A mower's cutting head swings about the same line as a spinning drive shaft, and this part is the head's right-hand pivot around that shaft. Along the line, with x from the machine's middle, fixed bushes of 68.1 mm bore lie at x 302 to 322 and 490 to 510. The head's flange, 68.2 mm in bore, is welded on at x 333 to 343.

Inside, a 35 mm shaft turns at 2,640 r/min. Its outer 6206 bearing, 62 mm outside and 16 mm wide, must be held flush with the outer end at x 531. The pivot carries about 1.3 kN and swings 25 degrees in dirt and grease. The outer bush must not creep inward out of its seat. Yearly need: 200.

Pivot and bearing seat must share one axis, or the belts would change length as the head swings. So both are turned on one piece of drawn S355 tube, 229 mm long.

The two journals are 67.9 mm, which leaves 0.2 mm in the bushes for grease. Even with all 1.3 kN on one, the pressure is 1,300 / (67.9 × 20) = 1 MPa, low for bronze. Between x 343 and 489 the tube keeps its full 70 mm. Its inner step stops the welded flange, and its outer step stands 1 mm from the outer bush and keeps it in place.

The bore is 54 mm, so the shaft has 9.5 mm of air all round and the bearing has a shoulder to rest on. The seat, a light press fit, leaves a wall of 3 mm, the thinnest place. The fits are masked when the welded part is powder coated.

CAD program (FreeCAD, mm):

```python
"""Shaft tube. It lies along Z; z here is x from the machine's middle."""

import FreeCAD as App
import Part
from FreeCAD import Vector

BEARING_PRESS = 0.006
CHEEK_X = 302
OUTER_X = 500
CRANK_X = (102, 167)
FIRST_X = 155
SECOND_X = 589
RIM_W, RECESS = 44, 12
HEAD_ARM_X, HEAD_ARM_T, FLANGE_T = 323, 10, 10
FLANGE_X = HEAD_ARM_X + HEAD_ARM_T
SHAFT_TUBE_D, SHAFT_TUBE_BORE, JOURNAL_D = 70, 54, 68
BUSH_FLANGE_T = 10
TUBE_SHOULDER = OUTER_X - BUSH_FLANGE_T - 1  # keeps the outer bush in its bracket
TUBE_BEARING = (30, 62, 16)  # 6206
BACK_X = 531
PULLEY_X = SECOND_X - RIM_W / 2
SHAFT_END = PULLEY_X + RIM_W - RECESS - 1
SHAFT_STEPS = (CRANK_X[0] + 3, FIRST_X + RIM_W / 2 - RECESS, CHEEK_X, BACK_X - TUBE_BEARING[2], SHAFT_END)


def turned(section):
    """A half section (radius, z), ready to revolve about Z."""
    points = [Vector(r, 0, z) for r, z in section]
    return Part.Face(Part.makePolygon(points + points[:1]))


def shaft_tube_section():
    bore, r, j, seat, collar = SHAFT_TUBE_BORE / 2, SHAFT_TUBE_D / 2, JOURNAL_D / 2 - 0.05, TUBE_BEARING[1] / 2 - BEARING_PRESS, FLANGE_X + FLANGE_T
    return [(bore, CHEEK_X), (j - 1, CHEEK_X), (j, CHEEK_X + 1), (j, collar), (r, collar), (r, TUBE_SHOULDER), (j, TUBE_SHOULDER), (j, BACK_X - 1), (j - 1, BACK_X),
            (seat + 0.5, BACK_X), (seat, BACK_X - 0.5), (seat, SHAFT_STEPS[3]), (bore, SHAFT_STEPS[3])]


section = shaft_tube_section()

result = turned(section).revolve(Vector(0, 0, 0), Vector(0, 0, 1), 360)
Part.show(result)
```
